The control handle of a walk-along machine ends in a box that holds two push buttons. The box is a mild steel tube, 100 x 40 mm outside with a 2 mm wall, and its end is closed by a 3 mm steel lid. Please design what the lid is held to.

From the middle of the tube's end: the lid has four 4.5 mm holes, at 42 mm along the long side and 13 mm across. It lies flat on the tube's end face. The buttons pass through it 24 mm either side of the middle; they are 16 mm across and reach 25 mm into the box, with wires behind. A thumb presses with up to 100 N. Fitters must be able to open the lid repeatedly from outside. We build 1,000 handles a year.

The tube's wall is too thin to take screws in its edge, so the lid needs a frame inside the mouth. I cut one from 4 mm S235: 95.8 x 35.8 mm outside, 0.1 mm clear of the tube all round, and welded flush with its end. The seam lies under the lid, so it is ground flat. The lid then rests on tube and frame together, and thumb pressure does not hang on the screws.

Four M4 threads match the lid's holes. With a 0.7 mm pitch, 4 mm of plate gives more than five turns, enough for a lid that is opened now and then, and no loose nuts can fall into the box.

The middle is one window of 70 x 26 mm with 6 mm corners. It passes both buttons with 3 mm to spare at the ends and 5 mm at the sides, and the wires follow through it. It stops 5 mm short of the threads. Everything is flat, so one laser cut and four taps make it.

CAD program (CadQuery, mm):

```python
"""Lid seat. Welded into the mouth of the box: y runs along its long side, and z = 4 is flush with the tube's end."""

import cadquery as cq

HEAD_W = 100
HEAD_H = 40
HEAD_WALL = 2
LID_SCREWS = (26, 84)
LID_SEAT_T, LID_SEAT_WINDOW = 4, (26, 70)

seat = (
    cq.Workplane("XY")
    .rect(HEAD_H - 2 * HEAD_WALL - 0.2, HEAD_W - 2 * HEAD_WALL - 0.2)
    .extrude(LID_SEAT_T)
    .edges("|Z")
    .fillet(HEAD_WALL)
)
window = cq.Workplane("XY").rect(*LID_SEAT_WINDOW).extrude(LID_SEAT_T).edges("|Z").fillet(6)
screws = cq.Workplane("XY").rarray(*LID_SCREWS, 2, 2).circle(4 / 2).extrude(LID_SEAT_T)

result = seat.cut(window).cut(screws)
```
